- Outer end wall of a wood copy lathe's head column, 330 × 320 mm. Motor, belt and spindle end are reached through it.
- Datum: y to the rear from the spindle axis, z up from the floor. The axis is at z 1055.
- It stands on a foot plate at z 8. Front and back sheets have their inner faces at y ±157. The front one curls over the top, inner radius 209 about y 52, z 971. The column's corners are cut 36 mm at 45°.
- Belt door: 220 wide, z 454 to 1161, top parallel to the column's. Hinge pins at y 118, z 560 and 1040.
- Latch cam: z 855, reaches y -96 behind the wall.
- Earth stud: y 92, z 945, with a 12 mm tie mount 45 below.
- The motor, 175 wide, enters between z 498 and 723. A 10 × 6 belt must pass round a 70.5 mm pulley step standing in the doorway.
- Fine dust; 300 a year.

The wall needs a doorway big enough for the motor and must still tie the column together. It is laser-cut from 3 mm S235, and both long edges are bent 45°. These flanges form the column's cut corners and end on the front and back sheets, which then need no corner bends. They also stiffen the flat strips beside the doorway, only 23 mm wide.

The doorway is 196 mm wide and runs from z 466 to 1149, so the door laps it by 12 mm all round. The motor passes with 10 mm at each side. Between the pulley step and the arched edge 44 mm remain for the belt.

The doorway's edge lies at y -98, where the latch cam would miss it. A tongue standing 12 mm into the opening gives the cam 10 mm of hold. A second tongue, 63 mm high, carries the earth stud and its tie mount, which would otherwise hang in the opening.

The model, in CadQuery:

```python
"""Head door wall."""

from math import acos, cos, degrees, pi, radians, sin, sqrt, tan
import cadquery as cq

GA11 = 3.04
PL8 = 7.94
COLUMN_Y = 160
CORNER = 36
SHELL, SHELL_BEND = GA11, 3
INNER_Y = COLUMN_Y - SHELL
WALL_Y = COLUMN_Y - CORNER - (SHELL + SHELL_BEND) * tan(pi / 8)  # where a side wall's flat ends
HEAD_H, HOOD_R = 1183, 212
HOOD_Y, HOOD_Z = HOOD_R - COLUMN_Y, HEAD_H - HOOD_R
FOOT_T = PL8
DOOR_Y = 110
DOOR_Z = 454
DOOR_R = 190
DOOR_LAP = 12
DOORWAY_Y = DOOR_Y - DOOR_LAP
LATCH_Z = 855
STRAP_ZS = (945, 685)
STUD_TO_TIE = 45


def polar(r, angle):
    return r * cos(radians(angle)), r * sin(radians(angle))


def arch(half, low, radius):
    """A plate as thick as the shell, whose upper front corner runs with the hood."""
    start = degrees(acos((-half - HOOD_Y) / radius))

    def on_arc(angle):
        y, z = polar(radius, angle)
        return HOOD_Y + y, HOOD_Z + z

    return (
        cq.Workplane("YZ")
        .moveTo(*on_arc(start))
        .lineTo(-half, low)
        .lineTo(half, low)
        .lineTo(half, HOOD_Z + radius)
        .lineTo(*on_arc(90))
        .threePointArc(on_arc((90 + start) / 2), on_arc(start))
        .close()
        .extrude(SHELL)
    )


def corner_flange(wall, side, z, radius=0):
    """Adds to a side wall its 45 degree bend and flange. They end flat at z, or under a hood that curls in from z with that radius."""
    outer, inner = SHELL_BEND + SHELL, radius - SHELL

    def top(y):
        return z + (sqrt(max(inner ** 2 - (abs(y) - INNER_Y + inner) ** 2, 0)) if radius else 0)

    def on_bend(r, angle):
        return outer - r * cos(angle), side * (WALL_Y + r * sin(angle))

    sections = []
    for k in range(5):
        a, b = on_bend(outer, k * pi / 16), on_bend(SHELL_BEND, k * pi / 16)
        high = top(a[1])
        sections.append(
            cq.Wire.makePolygon([(*a, FOOT_T), (*b, FOOT_T), (*b, high), (*a, high)], close=True)
        )
    bend = cq.Solid.makeLoft(sections)

    root = on_bend(outer, pi / 4)
    root_y = abs(root[1])
    if radius:
        swept = acos(1 - (INNER_Y - root_y) / inner)
        ys = [INNER_Y - inner * (1 - cos(swept * k / 12)) for k in range(13)]
    else:
        ys = [INNER_Y, root_y]
    rim = [((y - root_y) * sqrt(2), top(y)) for y in ys]  # from the flange's tip to its root

    plane = cq.Plane(origin=(*root, 0), xDir=(1, side, 0), normal=(side, -1, 0))
    edge = (
        cq.Workplane(plane)
        .moveTo(*rim[-1])
        .lineTo(0, FOOT_T)
        .lineTo(rim[0][0], FOOT_T)
        .lineTo(*rim[0])
    )
    if radius:
        edge = edge.spline(rim[1:], includeCurrent=True)
    flange = edge.close().extrude(side * SHELL)
    return wall.union(bend).union(flange)


def head_wall():
    wall = arch(WALL_Y, FOOT_T, HOOD_R - SHELL)
    wall = corner_flange(wall, -1, HOOD_Z, HOOD_R)
    return corner_flange(wall, 1, HEAD_H - SHELL)


doorway = (
    arch(DOORWAY_Y, DOOR_Z + DOOR_LAP, DOOR_R - DOOR_LAP)
    .edges("|X")
    .filter(lambda e: abs(abs(e.Center().y) - DOORWAY_Y) < 0.01)
    .fillet(10)
)
part = head_wall().cut(doorway)

for y, z, more in ((-DOORWAY_Y, LATCH_Z, 0), (DOORWAY_Y, STRAP_ZS[0], STUD_TO_TIE)):  # tongues for the latch and the earth strap
    tongue = (
        cq.Workplane("YZ")
        .center(y, z - more / 2)
        .rect(24, 18 + more)
        .extrude(SHELL)
        .edges("|X")
        .fillet(4)
    )
    part = part.union(tongue)

result = part
```
